- Closes the nip where a returning belt runs onto a support wheel.
- Datum: the wheel's axis where it meets the frame's inner face; z inward, x towards the oncoming belt, y up to it.
- Wheel: 80 mm diameter, z 17 to 87. The belt touches it at y 40 and covers everything beyond z 21.
- A stub axle, 24 mm across flats at the frame, ends at z 91. An M10 bolt on the axis clamps it to the frame and can clamp the guard too; the stub's face then sits at z 2.
- Cleats on the belt pass from z 121 inward.
- EN 619: no more than 5 mm from guard to belt or wheel.
- Hosed down; no working load.
- 240 a year.

The nip has to be shut in front and from both sides, and there is 30 mm free beyond the stub. A U of 2 mm galvanised sheet wraps round the wheel: a web in front with a shelf at its top, and a cheek at each end, laser cut flat and folded.

The web's inner face is 44.5 mm from the axis and the cheeks' top edge is at y 35.5, so the gaps from web to wheel and from inner cheek to belt are 4.5 mm. The outer cheek alone doesn't shut its side: it stands 15 mm from the wheel's end and 19 mm outside the belt's edge, where 5 mm is allowed, and a finger could reach the nip there. So the web is 2 mm taller than the cheeks and its top is folded over towards the wheel as a shelf that fills the nip, with its upper face at y 37.5, from z 5 to 90 and back to x 22. That leaves 2.5 mm to the belt and 1.8 mm to the wheel, and the opening left at the side, between belt, wheel and the shelf's rear edge, lets in nothing thicker than 4.8 mm. A 1 mm slit at each end of the shelf parts its fold from the cheeks' folds. Overall the guard is 95 mm wide. Its inner cheek clears the end of the stub by 2 mm and the cleats by 26 mm.

Both cheeks have an 11 mm hole; the outer one is clamped between stub and frame by the wheel's own bolt, so the guard needs no screw of its own. Only that clamp holds its angle, which must be set when the bolt is tightened. Behind the axis the cheeks are cut away to an 18 mm tail.

CAD program (CadQuery, mm):

```python
"""Wheel guard. Closes a return wheel's nip from the front and both sides; the belt comes from +x, and the wheel's bolt clamps it."""

import cadquery as cq

THIN = 2
M10 = 11
NIP = 4.5  # between a nip guard and its belt or roller; EN 619 allows 5
WHEEL_D = 80
GUARD_W = 95
GUARD_TAIL = 18
SHELF_BACK = 22  # the shelf's rear edge, 1.8 mm from the wheel
SLIT = 1  # parts the shelf's fold from the cheeks' folds
WHEEL_R = WHEEL_D / 2

top, front = WHEEL_R - NIP, WHEEL_R + NIP + THIN
web = [(front, -GUARD_TAIL), (front, top)]
cheek = [*web, (-4, top), (-GUARD_TAIL, GUARD_TAIL), (-GUARD_TAIL, -8), (-8, -GUARD_TAIL)]

# The space between the cheeks, with the inside radius of the folds
inside = (
    cq.Workplane("XY", origin=(-GUARD_TAIL, -GUARD_TAIL, THIN))
    .box(front - THIN + GUARD_TAIL, top + GUARD_TAIL, GUARD_W - 2 * THIN, centered=False)
    .faces(">X")
    .edges("|Y")
    .fillet(THIN)
)

# The web's top is cut away here for the shelf's fold and its slits
gap = cq.Workplane("XY", origin=(front - THIN, top - THIN, 2 * THIN)).box(THIN, THIN, GUARD_W - 4 * THIN, centered=False)

# The shelf fills the nip; its lower end lies within the web
shelf_end = 2 * THIN + SLIT
shelf = (
    cq.Workplane("XY", origin=(0, 0, shelf_end))
    .moveTo(front, 0)
    .lineTo(front, top - THIN)
    .tangentArcPoint((-2 * THIN, 2 * THIN))
    .lineTo(SHELF_BACK, top + THIN)
    .lineTo(SHELF_BACK, top)
    .lineTo(front - 2 * THIN, top)
    .tangentArcPoint((THIN, -THIN))
    .lineTo(front - THIN, 0)
    .close()
    .extrude(GUARD_W - 2 * shelf_end)
)

guard = (
    cq.Workplane("XY")
    .polyline(cheek)
    .close()
    .moveTo(0, 0)
    .circle(M10 / 2)
    .extrude(GUARD_W)
    .faces(">X")
    .edges("|Y")
    .fillet(2 * THIN)
    .cut(inside)
    .cut(gap)
    .union(shelf)
)

result = guard
```
